We need the piece that joins magnet ring, shaft and propeller in a flooded thruster motor. This version serves right-handed propellers: 9,000 a year.

Heights run along the axis from the face of the plastic bush that it bears on (bore 4 mm, flange 9.5 mm), with the rotor 0.1 mm clear of it.

- Motor coils: reach up to −0.45 mm.
- Shaft: 3.98 mm; a retaining clip sits on it from 7.3 mm up.
- Magnet ring: bore 26, outside 28, end face at 2.25 mm.
- Propeller: seat at 4.25 mm, hub 2 mm thick with an 8.06 mm bore. It takes two M2.5 × 5 screws, 8.5 mm either side of the axis. Its 3 mm pin reaches 2 mm below the seat, 6.5 mm from the axis, square to the screws.
- A left-handed propeller has its pin at 10.2 mm and must not seat.

Loads: 0.19 N m, 22 N of thrust, 3,300 rpm, in sea water.

Ring, shaft and propeller must all run true to one axis, so I turn this piece from 6061-T6 bar and anodise it against sea water.

It is a disc 28 mm across, 3.5 mm thick with the 25.94 mm spigot that centres the magnet ring, which is bonded on. The 4 mm bore takes the shaft with a thin glue line. On top, an 8 mm pilot centres the propeller and ends just under the clip.

Below, a short hub of the same diameter runs on the bush: 22 N on 37.7 mm² is 0.6 MPa. It stands 0.65 mm proud, which keeps the disc more than 1 mm off the coils.

Two tapped holes drive the propeller. At 0.19 N m each screw carries 0.19 / 0.017 = 11 N. The 3.3 mm hole at 6.5 mm only lets the right pin in. At 10.2 mm the disc is solid, so a left-handed propeller stands 2 mm off its seat.

The part in CadQuery (millimetres):

```python
"""Right rotor base. z runs up the axis; the bush's face, from which the brief takes its heights, is at z = 11.75."""

import cadquery as cq

RING_D, RING_BORE, RING_Z = 28, 26, (-7.5, 14)
ROTOR_Z, ROTOR_HUB_D, PROP_SCREW_X = (11.85, 12.5, 16, 19), 8, 8.5  # thrust face, disc's underside, disc's top, pilot's top
DRIVE_PIN, DRIVE_PIN_R = (3, 2), {"right": 6.5, "left": 10.2}  # a propeller seats only on the rotor of its own hand


ROTOR_BASE = [(2, ROTOR_Z[0]), (ROTOR_HUB_D / 2, ROTOR_Z[0]), (ROTOR_HUB_D / 2, ROTOR_Z[1]), (RING_BORE / 2 - 0.33, ROTOR_Z[1]), (RING_BORE / 2 - 0.03, ROTOR_Z[1] + 0.3), (RING_BORE / 2 - 0.03, RING_Z[1]),
              (RING_D / 2, RING_Z[1]), (RING_D / 2, ROTOR_Z[2] - 0.3), (RING_D / 2 - 0.3, ROTOR_Z[2]), (ROTOR_HUB_D / 2, ROTOR_Z[2]), (ROTOR_HUB_D / 2, ROTOR_Z[3] - 0.3), (ROTOR_HUB_D / 2 - 0.3, ROTOR_Z[3]), (2, ROTOR_Z[3])]
hand = "right"

base = (
    cq.Workplane("XZ")
    .polyline(ROTOR_BASE)
    .close()
    .revolve(360, (0, 0, 0), (0, 1, 0))
    .copyWorkplane(cq.Workplane("XY", origin=(0, 0, ROTOR_Z[2])))
    .pushPoints([(0, PROP_SCREW_X), (0, -PROP_SCREW_X)])
    .hole(2 * 1.25)
    .copyWorkplane(cq.Workplane("XY", origin=(0, 0, ROTOR_Z[2])))
    .pushPoints([(-DRIVE_PIN_R[hand], 0)])
    .hole(DRIVE_PIN[0] + 2 * 0.15)
)

result = base
```
